A belt's return pulley at the top of a wall printer's mast turns on an M5 screw from a backing plate, and this second plate supports the screw's outer end, 32 mm from the first. From the pulley's axis, with x towards the mast and y up, a 34 x 16 mm spacer block centred on (41, 20) joins the two plates by M5 screws at x = 31 and 51. The same screws hold a buffer block of that outline on this plate's outer face. The belt pulls down with up to 960 N, 20 mm from the backing plate. When the carriage overruns, the 15 mm thick axle of a guide wheel rises in this plate's plane to x = 44, y = -13. One per machine, 200 a year.

Held at one end only, the pulley's screw would see 960 x 20 = 19.2 N m, more than an M5 joint can keep closed. With this cheek, the load divides by distance, and 960 x 20/32 = 600 N comes here.

The shape is an L. One leg surrounds the pulley's screw and stops at x = 20, about 16 mm short of the rising axle. The other runs along the spacer block, 16 mm high, and passes above the axle.

The weakest section is at the first block screw, where 600 N x 31 mm is 18.6 N m. In 6 mm of 6061 aluminium with a 5.5 mm hole, that gives about 76 MPa, less than a third of the yield strength. The inner corner has a 4 mm radius to spread the stress there. Laser cutting makes the outline, and the three clearance holes are drilled.

The part in CadQuery (millimetres):

```python
"""Top cheek."""

import cadquery as cq

CLEARANCE = {3: 3.4, 4: 4.5, 5: 5.5, 6: 6.6, 8: 9}  # ISO 273 medium


def grid(xs, ys):
    return [(x, y) for x in xs for y in ys]


def pair(spacing, middle=0):
    return middle - spacing / 2, middle + spacing / 2


CORNER = 4
BEARING_W = 7
BEARING_RIB = 2
BEARING_PAIR = 2 * BEARING_W + BEARING_RIB
IDLER_STAND = 12
IDLER_WASHER = 4
LIFT = (-560, 1140)
LIFT_HIGH = 2280
LIFT_OVERRUN = 32
LIFT_BUFFER = (25, 30)
CARRIAGE_Z, CARRIAGE_FOOT, CARRIAGE_TOP = 960, -73, 130
LIFT_STOPS = (CARRIAGE_Z + LIFT[0] + CARRIAGE_FOOT - LIFT_OVERRUN - LIFT_BUFFER[1], CARRIAGE_Z + LIFT[1] + CARRIAGE_TOP + LIFT_OVERRUN + LIFT_BUFFER[1])
BRIDGE = (34, 16, IDLER_STAND + BEARING_PAIR + IDLER_WASHER)
BRIDGE_AT = (41, LIFT_STOPS[1] - LIFT_HIGH + BRIDGE[1] / 2)  # the upper guide wheel overruns beneath it
(BRIDGE_LOW, BRIDGE_TOP), BRIDGE_END = pair(BRIDGE[1], BRIDGE_AT[1]), BRIDGE_AT[0] + BRIDGE[0] / 2
TOP_NOSE, TOP_LOW, CHEEK_LEG, CHEEK_T = -14, -23, 20, 6
CHEEK = [(TOP_NOSE, TOP_LOW), (CHEEK_LEG, TOP_LOW), (CHEEK_LEG, BRIDGE_LOW), (BRIDGE_END, BRIDGE_LOW), (BRIDGE_END, BRIDGE_TOP), (TOP_NOSE, BRIDGE_TOP)]
BRIDGE_HOLES = grid(pair(20), [0])
TOP_HOLES = [(0, 0)] + [(BRIDGE_AT[0] + x, BRIDGE_AT[1]) for x, _ in BRIDGE_HOLES]

cheek = (
    cq.Workplane("XY")
    .polyline(CHEEK)
    .close()
    .extrude(CHEEK_T)
    .edges("|Z")
    .fillet(CORNER)
    .faces(">Z")
    .workplane(origin=(0, 0, 0))
    .pushPoints(TOP_HOLES)
    .hole(CLEARANCE[5])
)

result = cheek
```
